Guide for the last stage of a telescopic mast; 20 a year.

It sits in the mouth of a stainless tube, 10 mm outside and 8.5 mm inside. A 7.5 mm aluminium rod slides through it. Measured from the tube's mouth, these must work:

- Fully out, 34 mm of rod stay in the tube. A sleeve on the rod's tail, with a front face from 7.9 to 8.3 mm in diameter, then stops against your piece 9 mm inside the mouth, with up to 190 N.
- Fully in, the tube's mouth must stop level with the front face of the next guide behind, which has a 10.2 mm hole and is 14 mm across. The rod's end fitting then stands 1 mm ahead of the mouth, and must push the tube home through your piece.

The rod can bring 9 N m of bending. Grease is applied at assembly.

The bush guides, and stops the mast both ways. Brass runs well on greased aluminium and can be turned to a thin wall, and thin it must be: between rod and tube there is only 0.5 mm.

The bore is 7.7 mm, for 0.2 mm of play. The outside is 8.44 mm, which leaves a film of retaining compound. The wall is then 0.37 mm. The body reaches 9 mm into the tube, where the sleeve meets it. The two faces overlap on about 3.5 mm², so 190 N gives 54 MPa, which brass bears. The bond then holds the bush, with 190 / 240 = 0.8 MPa.

Outside the tube is a flange, 1 mm thick and 12 mm across. It takes the stop's load off the bond when the mast closes, because it can't pass the 10.2 mm hole behind.

At full stretch, bending is carried between the flange's lip and the rod's tail, about 35 mm apart: 9 / 0.035 = 257 N. A small bevel on the thin end leads it into the tube.

The model, in CadQuery:

```python
"""Bush 10."""

import cadquery as cq

TUBE_DS, TUBE_WALLS = (16, 14, 12, 10, 7.5), (0.5, 0.5, 0.5, 0.75)
MAST_PLAY, GLUE_PLAY, LEAD_IN = 0.2, 0.06, (0.15, 0.6)
BUSH_L = 9
BUSH_FLANGE = 1
CORD_HOLE_D = 5.2
TUBE_BORES = [d - 2 * wall for d, wall in zip(TUBE_DS, TUBE_WALLS)] + [CORD_HOLE_D]


def bush_outline(stage):
    """Outside and bore, from the thin end. Origin on the section's mouth."""
    seat_r, flange_r, bore_r = (TUBE_BORES[stage] - GLUE_PLAY) / 2, TUBE_DS[stage - 1] / 2, (TUBE_DS[stage + 1] + MAST_PLAY) / 2
    return ([(seat_r - LEAD_IN[0], -BUSH_L), (seat_r, LEAD_IN[1] - BUSH_L), (seat_r, 0), (flange_r, 0), (flange_r, BUSH_FLANGE)],
            [(bore_r, -BUSH_L), (bore_r, BUSH_FLANGE)])


def turned_ring(outside, bore):
    return (
        cq.Workplane("XZ")
        .polyline(outside + bore[::-1])
        .close()
        .revolve(360, (0, 0), (0, 1))
    )


result = turned_ring(*bush_outline(3))
```
